A right-hand mecanum wheel, 60 mm across, needs an inboard half that closes over its nine roller pins and takes the drive. With z pointing inboard from the wheel's centre, the 2 mm pins lie 24.1 mm from the axis, 40° apart, at 45° to it (the one at +x leans to +y going inboard), their free ends 14.8 mm along from the rollers' middles; the rollers are 11.8 mm across, 9.1 at the ends, with cores 24.6 mm long. The outer half meets this one at z = 4 and has a 10.8 mm centring recess with its floor at z = −2.3, five bosses for 2.2 x 9.5 screws at radius 14.2 from +x, and a 2.4 mm dowel at −x; a 6.7 mm hexagon, 7.5 long with 0.6° taper and 0.15 mm crush ribs on three flats to take up play, enters from a shoulder at z = 8 with 0.078 N·m, a 2.5 mm hub screw on the axis clamps both halves against that shoulder, the chassis's screw heads pass at z = 14.1, one roller may carry 25.5 N, and 8,000 are needed a year.

This half must drop over nine pins at once, straight along the wheel's axis, though the pins slant at 45°. Each pocket is therefore open toward the outer half, with a 0.5 mm lead-in and 0.1 mm of play at each side of the pin. That shape also leaves the mould without slides, so the half is injection moulded in ABS.

The hub runs from z = 8 to z = −2.3. It stops on the outer half's floor, so axial clamping goes through solid plastic and not through the thin web. Its 10.6 mm outside centres the halves. The hexagon socket is 6.8 mm across flats at its mouth and tapers at the same 0.6° as the hexagon.

A 1.5 mm floor carries 2.5 mm screw holes and a 2.6 mm dowel hole. The inboard side is dished down to it, which sinks the screws, and the crest stays at z = 13.5, clear of the passing heads.

The part in FreeCAD (millimetres):

```python
"""Inner half right."""

import FreeCAD as App
import Part
from FreeCAD import Vector
from math import atan2, cos, degrees, hypot, radians, sin, tan

WHEEL_D = 60
WHEEL_W = 27
DRAFT, LEAST_DRAFT = 1, 0.6  # degrees: on moulded walls, and in bores and seats
ROLLERS, ROLLER_ANGLE = 9, 45
ROLLER_D, ROLLER_END_D = 11.8, 9.1
ROLLER_L = 24
ROLLER_R = (WHEEL_D - ROLLER_D) / 2  # wheel's axis to roller's axis; the rollers' joint outline is the wheel's circle
CORE_L = 24.6
PIN_D, PIN_L, PIN_CHAMFER = 2, 30, 0.2
LOBE_SPAN = CORE_L + 0.4  # between the two lobes that carry a roller
ROLLER_GAP = 0.7  # between a tread and the ring
PIN_SUNK = 2.7
PIN_PLAY, PIN_END_PLAY, PIN_LEAD_IN = 0.1, 0.2, 0.5  # each side, in the inner half's pocket
PIN_SHIFT = LOBE_SPAN / 2 + PIN_SUNK - PIN_L / 2  # outward from the roller's middle
PARTING_Z = 8.8  # widest line of ring and lobes
RING_R, DISH_R, CREST_EDGE = 23.8, 17.75, 0.8
RING_SHOULDER, RING_CROWN = (19, 13), (13, 15.3)  # r, z on the ring's domed side
LOBE_AT, LOBE_LONG, LOBE_ROUND, LOBE_LEAN, LOBE_BLEND = (21.3, 10.3), 6.5, 4.3, -22, 3  # tips drawn in to run 0.8 above the floor
CORING_END, CORING_W, CORING_LEAN, CORING_TOP = (20.7, 12.1), 2.4, 19, 10.9  # pocket under each lobe's root
OUTER_CORING_L, INNER_CORING_L = 7.2, 5.4
INNER_HOLLOW = [(19.1, 11.2), (21.4, 10)]
WALL = 1.5
JOINT_Z = 4  # the halves meet so far inboard of the middle
INNER_FLOOR_R = 16.8
FRAME_SCREWS = 5
FRAME_SCREW_R = 14.2
FRAME_SCREW_HOLE = 2.5
HUB_D = 10.6
HUB_OUT = 8
HUB_IN = 2 * PARTING_Z - RING_CROWN[1]  # the hub bears on the outer half's floor, so the hub screw clamps a solid stack
DOWEL_D = 2.4
SLIP, LEAD_IN, ROOT_R = 0.2, 0.3, 0.5  # play on the diameter of moulded seats, their chamfers, and inside corners
HEXAGON = 6.7
CLOSE = 0.1
ROLLER_PLANE = App.Placement(Vector(ROLLER_R, 0, 0), App.Rotation(Vector(1, 0, 0), -ROLLER_ANGLE))
ORIGIN, AXIS = Vector(0, 0, 0), Vector(0, 0, 1)


def lean(height, angle=DRAFT):
    """How far a drafted wall of that height stands back."""
    return height * tan(radians(angle))


def polar(r, angle, z=0):
    return Vector(r * cos(radians(angle)), r * sin(radians(angle)), z)


def bearing(a, b):
    return degrees(atan2(b.y - a.y, b.x - a.x))


def around(shape):
    """One copy of the shape for each roller."""
    return [shape.rotated(ORIGIN, AXIS, i * 360 / ROLLERS) for i in range(ROLLERS)]


def turned(*points):
    """A closed outline (r, z), ready to be revolved about z."""
    corners = [Vector(r, 0, z) for r, z in points]
    return Part.Face(Part.makePolygon(corners + corners[:1]))


def rounded(radius, *centres):
    """A closed outline of equal arcs about these centres, counterclockwise, joined by lines."""
    sweep = 360 / len(centres)
    arcs = [Part.makeCircle(radius, c, AXIS, 90 + (i - 1) * sweep, 90 + i * sweep) for i, c in enumerate(centres)]
    edges = []
    for arc, following in zip(arcs, arcs[1:] + arcs[:1]):
        edges += [arc, Part.makeLine(arc.Vertexes[-1].Point, following.Vertexes[0].Point)]
    return Part.Wire(edges)


def lobed_ring():
    """The skin of a right-hand wheel half: a domed ring with a rounded lobe at the end of each roller."""
    lobe = Part.makeSphere(1).rotated(ORIGIN, Vector(0, 1, 0), 115).rotated(ORIGIN, Vector(1, 0, 0), -30)
    stretch = App.Matrix()
    stretch.scale(LOBE_LONG, LOBE_ROUND, LOBE_ROUND)
    lobe = lobe.transformGeometry(stretch)
    lobe = lobe.rotated(ORIGIN, AXIS, LOBE_LEAN).translated(Vector(*LOBE_AT, PARTING_Z))

    above = [RING_CROWN, RING_SHOULDER]
    below = [(r, 2 * PARTING_Z - z) for r, z in reversed(above)]
    points = [Vector(r, 0, z) for r, z in above + [(RING_R, PARTING_Z)] + below]
    dome = Part.BSplineCurve()
    dome.interpolate(points)
    back = Part.makePolygon([points[-1], Vector(0, 0, points[-1].z), Vector(0, 0, points[0].z), points[0]])
    section = Part.Face(Part.Wire([dome.toShape()] + back.Edges))
    ring = section.rotated(ORIGIN, AXIS, 3).revolve(ORIGIN, AXIS, 360)
    ring = ring.fuse(around(lobe))

    # Blend the lobes into the domed skin, the largest face
    skin = max(ring.Faces, key=lambda f: f.Area)
    roots = [e for e in skin.Edges if all(hypot(v.X, v.Y) > RING_CROWN[0] + 1 for v in e.Vertexes)]
    return ring.makeFillet(LOBE_BLEND, roots)


def trough(radius, along, depth):
    """A U round a roller's axis, open toward the wheel's middle plane."""
    flare = 3 * DRAFT
    right = polar(radius, -flare, along)
    left = Vector(-right.x, right.y, along)
    arc = Part.Arc(left, Vector(0, -radius, along), right).toShape()
    walls = Part.makePolygon([right, Vector(right.x + lean(depth, flare), depth, along),
                              Vector(left.x - lean(depth, flare), depth, along), left])
    return Part.Wire([arc] + walls.Edges)


def roller_room():
    """Room for half a roller, which opens along the wheel's axis."""
    sag = (ROLLER_D - ROLLER_END_D) / 2
    sections = [trough(ROLLER_D / 2 + ROLLER_GAP - sag * (2 * s / ROLLER_L) ** 2, s, 0.7 * ROLLER_D)
                for s in (-ROLLER_L / 6, ROLLER_L / 6, LOBE_SPAN / 2)]
    return Part.makeLoft(sections, True, False, False, 8).transformed(ROLLER_PLANE.toMatrix())


def pin_pocket():
    """The inner half's pocket, which comes down over a pin's free end along the wheel's axis and boxes it in."""
    face, r = LOBE_SPAN / 2, PIN_D / 2 + PIN_PLAY
    floor = PIN_L / 2 - PIN_SHIFT + PIN_END_PLAY
    sections = []
    for along, flare in ((face - PIN_LEAD_IN, 2 * PIN_LEAD_IN), (face + PIN_LEAD_IN, 0), (floor, 0)):
        side = r + lean(floor - along) + flare
        end_wall = PIN_D / 2 - PIN_CHAMFER + lean(floor - along, ROLLER_ANGLE + DRAFT) + flare  # lies along the pin's chamfer
        corner = side - PIN_CHAMFER
        x, low, high = side - corner, corner - r - flare, end_wall - corner
        sections.append(rounded(corner, Vector(x, high, along), Vector(-x, high, along),
                                Vector(-x, low, along), Vector(x, low, along)))
    return Part.makeLoft(sections, True, True).transformed(ROLLER_PLANE.toMatrix())


def coring(length):
    """The pocket that keeps a lobe's root thin."""
    sections = []
    for z in (CORING_TOP, 0):
        sections.append(rounded(CORING_W / 2 + lean(CORING_TOP - z),
                                Vector(-CORING_W / 2, 0, z), Vector(CORING_W / 2 - length, 0, z)))
    pocket = Part.makeLoft(sections, True, True)
    return pocket.rotated(ORIGIN, AXIS, CORING_LEAN).translated(Vector(*CORING_END, 0))


def ring_hollow(roof):
    """The ring's hollow between two lobes. It leaves a rib on each side of a lobe's pocket."""
    pitch, top = 360 / ROLLERS, WHEEL_W / 2
    (inside, low), (outside, _) = roof[0], roof[-1]
    root = Vector(*CORING_END, 0) - polar(INNER_CORING_L, CORING_LEAN)

    wide = CORING_W / 2 + WALL
    start = root - polar(OUTER_CORING_L, CORING_LEAN)
    corners = [start + polar(x, CORING_LEAN + 90, z)
               for x, z in ((lean(top) - wide, 0), (wide - lean(top), 0), (wide, top), (-wide, top))]
    ribs = Part.Face(Part.makePolygon(corners + corners[:1])).extrude(polar(2 * OUTER_CORING_L, CORING_LEAN))

    outline = [(inside - lean(low - WALL), WALL), *roof, (outside + lean(low - WALL), WALL)]
    points = [outline[0]]
    for before, corner, after in zip(outline, outline[1:], outline[2:]):
        for r, z in (before, after):  # chamfered corners of the roof
            part = ROOT_R / hypot(r - corner[0], z - corner[1])
            points.append((corner[0] + part * (r - corner[0]), corner[1] + part * (z - corner[1])))
    points.append(outline[-1])
    section = turned(*points).rotated(ORIGIN, AXIS, bearing(ORIGIN, root) - pitch)
    hollow = section.revolve(ORIGIN, AXIS, pitch)
    return hollow.cut([ribs, ribs.rotated(ORIGIN, AXIS, -pitch)])


def inner_pockets():
    return [coring(INNER_CORING_L), ring_hollow(INNER_HOLLOW), pin_pocket()]


def wheel_side():
    """What the two halves of a wheel share: the lobed ring with room for the rollers."""
    return lobed_ring().cut(around(roller_room()))


def dish(*floor):
    """The hollow in a wheel's side, from the axis along these points (r, z) to the rounded crest."""
    top = WHEEL_W / 2
    hollow = turned(*floor, (DISH_R, top), (RING_R, top), (RING_R, top + WALL + 1), (0, top + WALL + 1)).revolve(ORIGIN, AXIS, 360)
    for r, radius in ((DISH_R, CREST_EDGE), (floor[1][0], ROOT_R)):
        rim = [e for e in hollow.Edges if isinstance(e.Curve, Part.Circle) and abs(e.Curve.Radius - r) < 1e-4]
        hollow = hollow.makeFillet(radius, rim)
    return hollow


def inner_dish():
    return dish((0, JOINT_Z + WALL), (INNER_FLOOR_R, JOINT_Z + WALL))


def hexagon(flat, z):
    """A hexagon with its flats that far from the axis."""
    return Part.makePolygon([polar(flat / cos(radians(30)), 60 * (i % 6), z) for i in range(7)])


def make_inner_half_right():
    floor = JOINT_Z + WALL
    half = wheel_side()
    for pocket in inner_pockets():
        half = half.cut(around(pocket))
    half = half.common(Part.makeBox(2 * WHEEL_D, 2 * WHEEL_D, WHEEL_W, Vector(-WHEEL_D, -WHEEL_D, JOINT_Z)))
    half = half.cut(inner_dish())

    # Hub with the coupling's hexagon socket
    hub = turned((0, -HUB_IN), (HUB_D / 2 - LEAD_IN, -HUB_IN), (HUB_D / 2, LEAD_IN - HUB_IN), (HUB_D / 2 + lean(JOINT_Z + HUB_IN), JOINT_Z),
                 (HUB_D / 2 + lean(JOINT_Z + HUB_IN), floor), (HUB_D / 2, HUB_OUT), (0, HUB_OUT)).revolve(ORIGIN, AXIS, 360)
    half = half.fuse(hub)
    flat = (HEXAGON + CLOSE) / 2
    socket = Part.makeLoft([hexagon(flat, HUB_OUT), hexagon(flat - lean(HUB_OUT + HUB_IN, LEAST_DRAFT), -HUB_IN)], True, True)
    half = half.cut(socket)
    mouth = [e for e in half.Edges if len(e.Vertexes) == 2
             and all(abs(v.Z - HUB_OUT) < 1e-3 and hypot(v.X, v.Y) < HUB_D / 2 - LEAD_IN for v in e.Vertexes)]
    half = half.makeChamfer(LEAD_IN, mouth)

    # Holes for the screws and the dowel
    holes = [Part.makeCylinder(FRAME_SCREW_HOLE / 2, WALL, polar(FRAME_SCREW_R, i * 360 / FRAME_SCREWS, JOINT_Z))
             for i in range(FRAME_SCREWS)]
    holes.append(Part.makeCylinder((DOWEL_D + SLIP) / 2, WALL, Vector(-FRAME_SCREW_R, 0, JOINT_Z)))
    return half.cut(holes)


result = make_inner_half_right()
Part.show(result)
```
